When a linear-guide carriage is taken off its rail, its loaded row of 6.35 mm balls must not drop out, even if a ball is pressed with 3 N. The row runs 14.5 mm from the rail's middle. The body's groove holds the balls from outside; its edges are 15 mm from the middle and 3.16 mm above and below the row's plane. On the rail, this keeper must touch neither balls nor rail: it has a slot 2.2 mm high that reaches in to 8.8 mm from the middle. The body is 80 mm long, with an 11.5 mm cap at each end in which the keeper can pass outward through a slot 1.6 mm high, level with the row. On each cap lies a 0.8 mm plate with a 2.3 mm hole, 14.5 mm from the middle, under rubber whose face is 2 mm from the cap and which has a 1.5 mm square hole there. Coolant mist is present. 100,000 a year are needed.

A straight length of spring wire does this without touching a ball in running. Stainless 301 resists the coolant, and a wire former straightens, bends and cuts it.

The section is 1.5 mm square, centred 10 mm from the middle. That leaves 0.35 mm above and below in the slot, 0.45 mm to its floor and almost 0.6 mm to the balls. Off the rail, the gap from the wire's corner to the groove's edge is 4.9 mm, well under a ball.

To pass, a ball must open that gap by 1.46 mm. Over 104 mm the wire gives 48EI/L³, about 3.4 N/mm, at mid-length, so this takes about 5 N on the wire. A ball that wedges its way out needs less push than that, so the 3 N asked are still to be tested.

Each end cranks outward by 4.5 mm at 60 degrees, with bends of 3 mm radius, twice the thickness. A 2 mm tail then stands in the plate's hole and ends level with the rubber's face, which makes the wire 107 mm long. The caps' slots leave it 0.05 mm above and below, so it cannot swing round its tails.

The model, in FreeCAD:

```python
"""Retaining wire."""

import math
import FreeCAD as App
import Part
from FreeCAD import Vector

RAIL_W = 28
RUN_GAP = 1  # between rail and carriage body
BALL_Y = (RAIL_W + RUN_GAP) / 2
BODY_L = 80
CAP_L = 11.5
WIRE_T, WIRE_Y, WIRE_ANGLE, WIRE_R, WIRE_TAIL = 1.5, 10, 60, 3, 2
WIRE_KNEE = WIRE_R * math.tan(math.radians(WIRE_ANGLE / 2))
WIRE_X1 = CAP_L - WIRE_KNEE  # corners of the crank, from the body's end
WIRE_X0 = WIRE_X1 - (BALL_Y - WIRE_Y) / math.tan(math.radians(WIRE_ANGLE))

end = BODY_L / 2
z0 = -WIRE_T / 2


def wire_side(offset):
    """Edges of one long side of the half wire, offset from its centreline."""
    c0 = Vector(end + WIRE_X0 - WIRE_KNEE, WIRE_Y + WIRE_R, z0)
    c1 = Vector(end + WIRE_X1 + WIRE_KNEE, BALL_Y - WIRE_R, z0)
    angles = [math.radians(a) for a in (0, WIRE_ANGLE / 2, WIRE_ANGLE)]
    r0, r1 = WIRE_R - offset, WIRE_R + offset
    bend0 = [c0 + Vector(r0 * math.sin(a), -r0 * math.cos(a), 0) for a in angles]
    bend1 = [c1 + Vector(-r1 * math.sin(a), r1 * math.cos(a), 0) for a in reversed(angles)]
    start = Vector(0, WIRE_Y + offset, z0)
    tip = Vector(end + CAP_L + WIRE_TAIL, BALL_Y + offset, z0)
    edges = [
        Part.LineSegment(start, bend0[0]).toShape(),
        Part.Arc(*bend0).toShape(),
        Part.LineSegment(bend0[2], bend1[0]).toShape(),
        Part.Arc(*bend1).toShape(),
        Part.LineSegment(bend1[2], tip).toShape(),
    ]
    return edges, start, tip


inner, inner_start, inner_tip = wire_side(-WIRE_T / 2)
outer, outer_start, outer_tip = wire_side(WIRE_T / 2)
tip_edge = Part.LineSegment(inner_tip, outer_tip).toShape()
start_edge = Part.LineSegment(outer_start, inner_start).toShape()
outline = Part.Wire(inner + [tip_edge] + outer[::-1] + [start_edge])
half = Part.Face(outline).extrude(Vector(0, 0, WIRE_T))
wire = half.fuse(half.mirror(Vector(0, 0, 0), Vector(1, 0, 0))).removeSplitter()

result = wire
Part.show(result)
```
